- Hand lever of the toggle latch that locks a drone's folding arm.
- Datum: the pivot axis; x toward the grip, y toward the arm tube, z along the pivot.
- Pivot: a lug 21.6 mm wide, with a 5 mm steel pin standing out on each side.
- Link: hexagon bar, 6 mm across flats, on an 8 mm cross pin 30 mm long at x = 30. It runs back past the pivot and pulls with 1 kN when shut, 2 kN at dead centre.
- The cross pin needs a little play, so that the link can find its line.
- Safety trigger: a plate 8 mm thick on a 4 mm pin at x = 42. Its spring, 5 mm across, stands on the lever at x = 57.
- The lever opens 45°, by a gloved hand, at every flight day.
- Stops: shut, the lever's face toward the tube lies on a pad at x = 25, between the cheeks' outer 4 mm. Open, its two heels, which reach 10 mm behind the pivot, land on shoulders beside the lug, 11.5 mm from the pivot axis toward the tube.
- Wet, dusty, farm chemicals.
- 800 a year.

The lever has to carry 2 kN near its pivot and be easy to grip at its end. I mill it from 7075-T6 bar, 30 mm wide and 13 mm thick, and hard anodise it for the pins.

At the pivot it is a fork with a 22 mm gap. Each 4 mm cheek takes 1 kN on a 5 mm pin, or 50 MPa. If the gap stayed that wide, the cross pin would bend over 22 mm. From x = 20 it narrows to 8.6 mm, so the lever holds the pin close beside the link. The bending moment falls from 11 to 4.3 N·m. The pin's hole is 0.8 mm large for the play.

The same slot houses the trigger, whose 4 mm pin is pressed in a reamed hole. A round pocket 3 mm deep keeps the spring in place.

Beyond x = 48 the lever narrows to a tail 14 mm wide and 6 mm thick, on the side away from the tube. That leaves room for a finger behind it. The tail ends at 96.5 mm, more than three times the crank's length.

The model, in OpenSCAD:

```openscad
// Latch lever.

$fn = 96;
eps = 0.01;

LEVER_CRANK = 30;
LEVER_L = 96.5;
LEVER_W = 30;
LEVER_T = 13;
LEVER_GAP = 22;
LEVER_FORK = 52;
LEVER_NECK = 48;
LEVER_TAIL_W = 14;
LEVER_TAIL_T = 6;
LEVER_HEEL = 10;
LINK_PLAY = 0.8;
LEVER_BRIDGE = 20;  // the lever bears its cross pin close beside the link
LEVER_SLOT = 8.6;
CROSS_PIN_D = 8;
PIVOT_D = 5;
TRIGGER_X = 42;
TRIGGER_PIN_D = 4;
TRIGGER_SPRING = [0.5, 5, 8, 15.5];
SPRING_X = 15;
SPRING_SUNK = 3;
LEAD_IN = 0.5;

function unit(v) = v / norm(v);
function xy(p) = [p.x, p.y];

// The arc of radius r that rounds corner p between its neighbours a and b
function fillet(a, p, b, r) =
    let (
        u = unit(a - p),
        v = unit(b - p),
        half = acos(u * v) / 2,
        centre = p + unit(u + v) * r / sin(half),
        start = p + u * r / tan(half) - centre,
        from = atan2(start.y, start.x),
        sweep = (180 - 2 * half) * sign(u.y * v.x - u.x * v.y),
        steps = ceil($fn * abs(sweep) / 360)
    )
    [for (i = [0:steps]) centre + r * [cos(from + sweep * i / steps), sin(from + sweep * i / steps)]];

// A face through corners [x, y] or [x, y, radius]
module outline(points) {
    n = len(points);
    polygon([
        for (i = [0:n - 1])
            let (p = points[i])
            each len(p) > 2
                ? fillet(xy(points[(i + n - 1) % n]), xy(p), xy(points[(i + 1) % n]), p[2])
                : [p]
    ]);
}

function about_x(half) = concat(half, [
    for (i = [len(half) - 1:-1:0])
        let (p = half[i])
        len(p) > 2 ? [p.x, -p.y, p[2]] : [p.x, -p.y]
]);

// Through hole across the lever's width
module bore(x, d) {
    translate([x, 0, 0])
        cylinder(d = d, h = LEVER_W + 2 * eps, center = true);
}

// Reamed through hole with a lead-in at both ends
module ream(x, d) {
    r = d / 2;
    end = LEVER_W / 2;
    translate([x, 0, 0])
        rotate_extrude()
            polygon([
                [0, -end - eps],
                [r + LEAD_IN + eps, -end - eps],
                [r, -end + LEAD_IN],
                [r, end - LEAD_IN],
                [r + LEAD_IN + eps, end + eps],
                [0, end + eps]
            ]);
}

LEVER_PLAN = about_x([
    [LEVER_FORK, LEVER_SLOT / 2, 3.5],
    [LEVER_BRIDGE, LEVER_SLOT / 2],
    [LEVER_BRIDGE, LEVER_GAP / 2, 4.5],
    [-LEVER_HEEL, LEVER_GAP / 2],
    [-LEVER_HEEL, LEVER_W / 2],
    [LEVER_NECK, LEVER_W / 2, 6],
    [LEVER_NECK + 16, LEVER_TAIL_W / 2, 8],
    [LEVER_L, LEVER_TAIL_W / 2, 4]
]);

module lever() {
    tail_top = LEVER_TAIL_T - LEVER_T / 2;
    difference() {
        rotate([90, 0, 0])
            linear_extrude(LEVER_T, center = true)
                outline(LEVER_PLAN);

        translate([LEVER_NECK, tail_top, -LEVER_W])
            cube([LEVER_L - LEVER_NECK + 1, LEVER_T, 2 * LEVER_W]);

        bore(0, PIVOT_D + 0.1);
        bore(LEVER_CRANK + LINK_PLAY / 2, CROSS_PIN_D + LINK_PLAY);
        ream(TRIGGER_X, TRIGGER_PIN_D - 0.02);

        // spring hole
        translate([TRIGGER_X + SPRING_X, tail_top + eps, 0])
            rotate([90, 0, 0])
                cylinder(d = TRIGGER_SPRING[1] + 0.5, h = SPRING_SUNK + eps);
    }
}

lever();
```
